An aileron steers an unmanned aircraft in roll, from an opening 766 mm long in the wing's trailing edge. The hinge line runs 52 ahead of that edge, where the wing is 16 to 18 thick; the skins end 3.5 ahead of the hinge line and the wing's rear spar stands 7 ahead of it. Three pinned hinges sit 62, 402 and 704 from the opening's inner end, each with a round leg of 4 mm, 16 long, for the aileron. A control horn, 370.75 from the same end, has two 5.8 mm pegs, 11 and 24 behind the hinge line. At rest the surface droops 5 degrees, and it swings 20 degrees each way from there. Air loads it with about 15 N, and the servo can bring 2.6 N m through the horn. It works outdoors; 240 are needed a year.

The wing's thickness changes by less than 2 mm along the opening, so one constant section will do. That allows a plain strip of spruce, sawn to its bevels, drilled and painted, with no mould.

The strip is 762 long, which leaves 2 mm at each end. It is 15 thick at the hinge line and tapers to 1.5 at the trailing edge. Ahead of the hinge line the nose is bevelled to 4 mm high and reaches 5 forward. Its corners swing on a radius of 5.4, so they clear the spar by 1.6. At 25 degrees, droop included, the thickest point moves 3.2 forward and stays 0.3 short of the skins.

Each hinge gets a 10 mm notch for its knuckle and a bore of 4.05, 17 deep. At the bore's end 3.3 mm of wood remains above and below. The horn's two pegs enter 6 mm holes, and their 13 mm spacing carries the servo's moment into the wood.

The part in FreeCAD (millimetres):

```python
"""Aileron. x points forward from the hinge line; y runs outboard from the strip's inner end, which lies 2 mm outboard of the opening's."""

import FreeCAD as App
import Part
from FreeCAD import Vector

ARM_T = 2.5
HORN_T = 3.5
HINGE_D = 4
HINGE_LEG = 16
PEGS, PEG_D, HORN_Y = [(-11, 4), (-24, 2.5)], 6, ARM_T - HORN_T / 2  # each peg's x and top

SPAN, CHORD, THICK = 762, 52, 15
KNUCKLES, HORN = (60, 400, 702), 368


def surface_section(chord, thick):
    """The control surface's corners (x, z) about its hinge line: a bevelled nose and a 1.5 trailing edge."""
    return [(5, -2), (5, 2), (0, thick / 2), (-chord, 0.75), (-chord, -0.75), (0, -thick / 2)]


NOTCH_X, NOTCH_D = 1.5, 10

corners = [Vector(x, 0, z) for x, z in surface_section(CHORD, THICK)]
profile = Part.Face(Part.makePolygon(corners + corners[:1]))
part = profile.extrude(Vector(0, SPAN, 0))

holes = []
for y in KNUCKLES:
    holes.append(Part.makeCylinder(NOTCH_D / 2, 2 * THICK, Vector(NOTCH_X, y, -THICK)))
    holes.append(Part.makeCylinder((HINGE_D + 0.05) / 2, HINGE_LEG + 1, Vector(-HINGE_LEG - 1, y, 0), Vector(1, 0, 0)))
for x, _ in PEGS:
    holes.append(Part.makeCylinder(PEG_D / 2, 2 * THICK, Vector(x, HORN + HORN_Y, -THICK)))

result = part.cut(holes).removeSplitter()
Part.show(result)
```
